Between two parallelogram links of a medical robot arm, this part is the elbow that keeps their pivots in place, and it must stay stiff under a tilting moment of 14 N m, because any give moves a needle. Two pivot pins stand on each face, with ground stubs 14.04 mm across and 9.5 mm long; each pair is 44 mm apart and centred on the elbow's middle, and the two pairs cross at a right angle. An actuator's pin with an 8.03 mm stub stands on the upper link's face, on the line of that link's pair and 24 mm from one of its pins, and a bundle of leads crosses near the middle through a grommet for a 10 mm hole. Round link covers 88 mm across turn on both sides, 12 mm apart; 30 a year.

The covers leave a disc-shaped room, so the part is a disc: 86 mm across and 10 mm thick, which keeps 1 mm of air on each side. It is milled in 6061 to hold the pin positions in one setup per side.

All four pin seats are reamed to 14 mm and lie on a 44 mm circle. The pins press in with 0.04 mm of interference, and no screw or nut has to fit in the 1 mm gap. The actuator's seat is 8 mm and lies 2 mm from the centre.

A section through two pins and the actuator's seat leaves 86 − 28 − 8 = 50 mm. At 14 N m it sees 14,000 / (50 × 10²/6) = 17 MPa, so stiffness governs and not strength. The cable hole sits beside the actuator's seat with 2 mm of metal between them.

The part in build123d (millimetres):

```python
"""Elbow plate. The origin is in its middle, z along the pins: the lower link's pins stand on the +z face, the upper link's and the actuator's on the -z face."""

from build123d import *

LEAD_IN = 0.3
UP = (0, 0, 1)
DOWN = (0, 0, -1)
SIDES = (-1, 1)
LINK_GAP = 44
TAIL_AT = 24
MIDDLES = (40, -50)
NODE_T = 10
PIN_SEAT = 14
TAIL_SEAT = 8
ELBOW_R = 43
ELBOW_WAY = (-9.5, 0.8)
WAY_D = 10


def seats(way, *points):
    """Places on a face whose outward normal is way: a hole goes in from there."""
    return [Plane(origin=p, z_dir=way).location for p in points]


def sunk(places, depth):
    return [p * Pos(0, 0, -depth) for p in places]


def turned(x, y, angle):
    return tuple(Vector(x, y).rotate(Axis.Z, angle))[:2]


def boss(places, d, length, mode=Mode.ADD):
    with Locations(*places):
        Cylinder(d / 2, length, align=(Align.CENTER, Align.CENTER, Align.MIN), mode=mode)


def drill(places, d, depth):
    boss(sunk(places, depth), d, depth, Mode.SUBTRACT)


def ream(places, d, depth):
    """An H7 seat with its lead-in."""
    drill(places, d, depth)
    with Locations(*places):
        Cone(d / 2 - LEAD_IN, d / 2 + LEAD_IN, 2 * LEAD_IN, align=(Align.CENTER, Align.CENTER, Align.MAX), mode=Mode.SUBTRACT)


PINS = [[turned(0, s * LINK_GAP / 2, middle) for s in SIDES] for middle in MIDDLES]  # main and tie pivot of each linkage
TAIL_SEATS = [seats((0, 0, s), (*turned(0, TAIL_AT - LINK_GAP / 2, middle), s * NODE_T / 2)) for s, middle in zip((1, -1), MIDDLES)]


def pin_holes(places, thick=NODE_T):
    ream(places, PIN_SEAT, thick)


def pin_seats(way, k):
    return seats(way, *[(*at, way[2] * NODE_T / 2) for at in PINS[k]])


with BuildPart() as p:
    Cylinder(ELBOW_R, NODE_T)
    pin_holes(pin_seats(UP, 0) + pin_seats(DOWN, 1))
    ream(TAIL_SEATS[1], TAIL_SEAT, NODE_T)
    drill(seats(UP, (*ELBOW_WAY, NODE_T / 2)), WAY_D, NODE_T)

result = p.part
```
